The tail servo's rod runs along the tail, but the ring that sets the tail rotor's pitch slides across it. A lever must turn the one motion into the other, swinging 13° each way.

Datum: the lever's pivot, at the face of the washer it rests on. The pivot is a shoulder screw, 6 mm thick, with 16 mm between washer and head. The ring carries a 7.5 mm ball, 30 mm from the pivot and 5.5 mm below the datum. It must be free to slide a little along the pivot's direction. The rod's ball is 32 mm from the pivot, 104° round from the first, and 15.5 mm above the datum. It stands 5.5 mm off its seat on an M3 screw.

A servo that stalls at the end of its swing pulls 420 N on the rod. Grease would catch dust here, so it must run dry. Quantity: 200 a year.

It has to turn on steel and slide on a ball without grease, so acetal suits it, and the lever is its own bearing. Milling from a block needs no mould for 200 a year.

The hub is 12 mm across and 15.8 mm tall, which leaves 0.2 mm of play under the screw's head. That height steadies it against the offset loads. Its bore is 6.03 mm.

Both arms are 16 mm wide and 8 mm thick. At stall the rod's arm sees 420 N × 26 mm / 341 mm³ = 32 MPa beside the hub. The ring's arm bends as hard, under 420 N × 32 / 30 = 448 N, and is twisted more, as its ball lies 11.5 mm below the arm's middle: 448 N × 11.5 mm / 252 mm³ = 20 MPa of shear. Together that makes √(32² + 3 × 20²) = 47 MPa, and acetal yields at about 65 MPa. Arms 12 mm wide would see 57 MPa from bending alone, and with the twist a stall could leave a set, which would put the tail rotor's pitch off. The hub and the ball's boss stay at 12 mm. A fillet of 8 mm joins the arms.

The ring's ball lies below the arm, so a 12 mm boss reaches down to it with a 7.53 mm bore. The ball can slide in that bore as the lever swings. The other arm has an M3 thread through its full 8 mm.

The model, in CadQuery:

```python
"""Bell crank."""

import math
import cadquery as cq

BALL_D = 7.5
CRANK_IN, CRANK_OUT, CRANK_LEAN = 32, 30, 14  # bell crank's arms; its input and the servo's arm lean, to stand square to their rod
CRANK_PIN, CRANK_HUB, CRANK_ARMS, CRANK_DROP = 6, 16, (2, 10), 8  # shoulder screw and its length; faces of the arms; socket below the hub
ARM_W = 16  # wide enough that a stalled servo leaves no set


def polar(r, angle):
    return (r * math.cos(math.radians(angle)), r * math.sin(math.radians(angle)))


CRANK_ANGLE = 90 + CRANK_LEAN
CRANK_INPUT = polar(CRANK_IN, CRANK_ANGLE)
thickness = CRANK_ARMS[1] - CRANK_ARMS[0]

# The sharp inside corner between the arms
corner = polar(ARM_W / 2 / math.sin(math.radians(CRANK_ANGLE / 2)), CRANK_ANGLE / 2)

output_arm = (
    cq.Workplane("XY", origin=(0, 0, CRANK_ARMS[0]))
    .center(CRANK_OUT / 2, 0)
    .slot2D(CRANK_OUT + ARM_W, ARM_W)
    .extrude(thickness)
)
input_arm = (
    cq.Workplane("XY", origin=(0, 0, CRANK_ARMS[0]))
    .center(*polar(CRANK_IN / 2, CRANK_ANGLE))
    .slot2D(CRANK_IN + ARM_W, ARM_W, CRANK_ANGLE)
    .extrude(thickness)
)
arms = (
    output_arm.union(input_arm)
    .edges("|Z")
    .edges(cq.selectors.NearestToPointSelector((*corner, sum(CRANK_ARMS) / 2)))
    .fillet(8)
)

hub = cq.Workplane("XY").circle(12 / 2).extrude(CRANK_HUB - 0.2)
# socket for the pitch ring's ball
socket = (
    cq.Workplane("XY", origin=(CRANK_OUT, 0, CRANK_ARMS[0]))
    .circle(12 / 2)
    .extrude(-(CRANK_ARMS[0] + CRANK_DROP))
)

crank = (
    arms.union(hub)
    .union(socket)
    .copyWorkplane(cq.Workplane("XY", origin=(0, 0, CRANK_HUB - 0.2)))
    .pushPoints([(0, 0)])
    .hole(CRANK_PIN + 0.03)
    .pushPoints([(CRANK_OUT, 0)])
    .hole(BALL_D + 0.03)
    .pushPoints([CRANK_INPUT])
    .hole(3)
)

result = crank
```
